A laser sensor is clamped to the stem of a robot's welding torch. The stem is live with the welding circuit, and the sensor must not be. Design the insulator between the two.

Heights run along the stem from its lower shoulder, which is 34 mm across. The stem is 25.97 mm in diameter and 32 mm long, and ends at a live nut about 32 mm across its corners. The sensor's clamp is an aluminium block, 20 mm thick, with a slit 30 mm bore, and it sits at 3 to 23 mm. The clamp's grip has to pass through the insulator to the stem, since nothing else holds the sensor. The nut is tightened last and shouldn't squeeze the insulator.

The torch gets hot and throws spatter. One per robot, 2,000 a year.

Heat and a lasting clamp load rule out ordinary thermoplastics, which would creep until the sensor turned. Phenolic (bakelite) keeps its shape and insulates. It is turned from tube.

Bore 26 mm, outside 29.97 mm: a 2 mm wall. The clamp has to close 0.03 mm of play onto the stem. That strains the sleeve by 0.03 / 26 = 0.12%, about 8 MPa at 7 GPa, so it needs no slit that spatter could bridge.

A collar 40 mm across and 3 mm thick stands between the stem's shoulder and the clamp, and reaches 3 mm beyond the shoulder all round. On the other side the sleeve runs on for 8.8 mm past the clamp, which keeps the aluminium away from the live nut.

The total length is 31.8 mm, 0.2 mm less than the stem, so the nut tightens on metal and not on the sleeve. The drawing must hold that length to +0 / -0.2 mm: at the general ±0.3 mm of ISO 2768-m a sleeve could come out 32.1 mm long and take the nut.

CAD program (build123d, mm):

```python
"""Tracker sleeve. Thin enough for the tracker's clamp to close it on the torch's stem.

z = 0 is the collar's upper face, on which the clamp sits, 3 mm above the stem's shoulder.
TRACKER_CLAMP_AT and NECK_NUT_AT count from the robot's flange.
"""

from collections import namedtuple
from build123d import *

LEAD = 0.5  # lead-in chamfer of every seat and spigot
PLAY = 0.03  # off a spigot that slips into its seat
TRACKER_CLAMP_AT = 168
TORCH_STEM = 26
NECK_NUT_AT, SLEEVE_D, SLEEVE_COLLAR = 197, 30, (40, 3)  # the sleeve keeps the welding current out of the tracker


def outline(*corners):
    """A polygon; a third number rounds that corner."""
    with BuildSketch() as sketch:
        with BuildLine():
            Polyline(*[c[:2] for c in corners], close=True)
        make_face()
        for c in corners:
            if len(c) > 2:
                fillet(sketch.vertices().sort_by_distance((*c[:2], 0))[0], c[2])
    return sketch.sketch


def stepped(*steps, inside=False):
    """One side (radius, z) of a turned piece, from steps (diameter, from, to); every outer corner has its lead-in."""
    points, way = [], 1 if inside else -1
    for k, (d, a, b) in enumerate(steps):
        free = [not 0 <= n < len(steps) or way * (steps[n][0] - d) > 3 * LEAD for n in (k - 1, k + 1)]
        points += [(d / 2 + way * LEAD, a), (d / 2, a + LEAD)] if free[0] else [(d / 2, a)]
        points += [(d / 2, b - LEAD), (d / 2 + way * LEAD, b)] if free[1] else [(d / 2, b)]
    return points


def turn_about_z(outside, inside=()):
    """Revolves a stepped outside and bore into the part that is being built."""
    outer = stepped(*outside)
    inner = stepped(*inside, inside=True) if inside else [(0, outer[0][1]), (0, outer[-1][1])]
    revolve(Plane.XZ * outline(*outer, *inner[::-1]), Axis.Z)


Turned = namedtuple("Turned", "outside inside")  # steps: diameter, from, to
SLEEVE_END = NECK_NUT_AT - TRACKER_CLAMP_AT - 0.2
TRACKER_SLEEVE = Turned([(SLEEVE_COLLAR[0], -SLEEVE_COLLAR[1], 0), (SLEEVE_D - PLAY, 0, SLEEVE_END)], [(TORCH_STEM, -SLEEVE_COLLAR[1], SLEEVE_END)])

with BuildPart() as sleeve:
    turn_about_z(*TRACKER_SLEEVE)

result = sleeve.part
```
